- Job: joins one landing leg of an 80 kg cargo drone to the frame above it.
- Datum: the frame's lower face, 112 mm long and flat over a width of 66 mm, with a 32 mm centring bore and four M4 threads at the corners of a 48 mm square.
- Leg: an aluminium tube, 40 mm outside with a 1.5 mm wall, upright on the bore's axis. Its foot meets the ground 359 mm below the datum.
- Worst landing: 1,960 N upward and 980 N sideways, both at the foot and from any side.
- The leg must not drop out in flight, even if its main joint fails.
- Outdoor use, with rain and wet grass.
- 200 a year.

The side force rules: 980 N at 359 mm puts 350 N m into the frame face. A wide flange and a long grip on the tube answer that. The part is round, so I turn it from 6061-T6 and drill it afterwards, then anodise it.

The flange is 80 mm across and 4 mm thick, with a 31.9 mm spigot for the centring bore. A cone runs from 56 mm down to the 45 mm body. It starts inside the screw heads, so they still seat flat.

The bore is 40.2 mm, which leaves 0.1 mm of glue all round, over 62 mm of tube. The wall is 2.4 mm; just under the cone it sees about 110 MPa. The tube stops on a shoulder 8 mm below the flange face, and a 24 mm hole runs on through the top. A 4.5 mm cross hole, 50 mm down, takes an M4 bolt that holds the leg if the bond lets go.

The model, in CadQuery:

```python
"""Leg socket."""

import cadquery as cq

LEAD_IN = 0.5
CLEAR = {3: 3.4, 4: 4.5, 5: 5.5}  # clearance holes by thread
PILOT_D, PILOT_H = 32, 2  # the frame's centring bore, and the height of the spigot that enters it
SOCKET_FLANGE_D, SOCKET_FLANGE_T, SOCKET_BOLT = 80, 4, 48
SOCKET_CONE_D, SOCKET_CONE_H, SOCKET_D, SOCKET_L = 56, 18, 45, 70
SOCKET_BORE, SOCKET_SEAT, SOCKET_HOLE = 40.2, 8, 24  # 0.1 of glue all round the leg
LEG_BOLT_AT = 50  # under the socket's flange face; it pins the bond, and its lock nut is only snug


def turned(profile):
    """A round piece from its section: radius, and depth under its origin."""
    return (
        cq.Workplane("XZ")
        .polyline([(r, -depth) for r, depth in profile])
        .close()
        .revolve(360, (0, 0, 0), (0, 1, 0))
    )


SPIGOT_R = PILOT_D / 2 - 0.05
SPIGOT = [(SPIGOT_R - LEAD_IN, -PILOT_H), (SPIGOT_R, LEAD_IN - PILOT_H), (SPIGOT_R, 0)]
SOCKET_FLANGE = [*SPIGOT, (SOCKET_FLANGE_D / 2, 0), (SOCKET_FLANGE_D / 2, SOCKET_FLANGE_T)]
SOCKET_OUTSIDE = [(SOCKET_CONE_D / 2, SOCKET_FLANGE_T), (SOCKET_D / 2, SOCKET_CONE_H), (SOCKET_D / 2, SOCKET_L - LEAD_IN), (SOCKET_D / 2 - LEAD_IN, SOCKET_L)]
SOCKET_INSIDE = [(SOCKET_BORE / 2 + LEAD_IN, SOCKET_L), (SOCKET_BORE / 2, SOCKET_L - LEAD_IN), (SOCKET_BORE / 2, SOCKET_SEAT), (SOCKET_HOLE / 2, SOCKET_SEAT), (SOCKET_HOLE / 2, -PILOT_H)]

flange_bolts = (
    cq.Workplane("XY")
    .rarray(SOCKET_BOLT, SOCKET_BOLT, 2, 2)
    .circle(CLEAR[4] / 2)
    .extrude(SOCKET_L, both=True)
)
leg_bolt = (
    cq.Workplane("YZ")
    .center(0, -LEG_BOLT_AT)
    .circle(CLEAR[4] / 2)
    .extrude(SOCKET_D, both=True)
)

result = (
    turned(SOCKET_FLANGE + SOCKET_OUTSIDE + SOCKET_INSIDE)
    .cut(flange_bolts)
    .cut(leg_bolt)
)
```
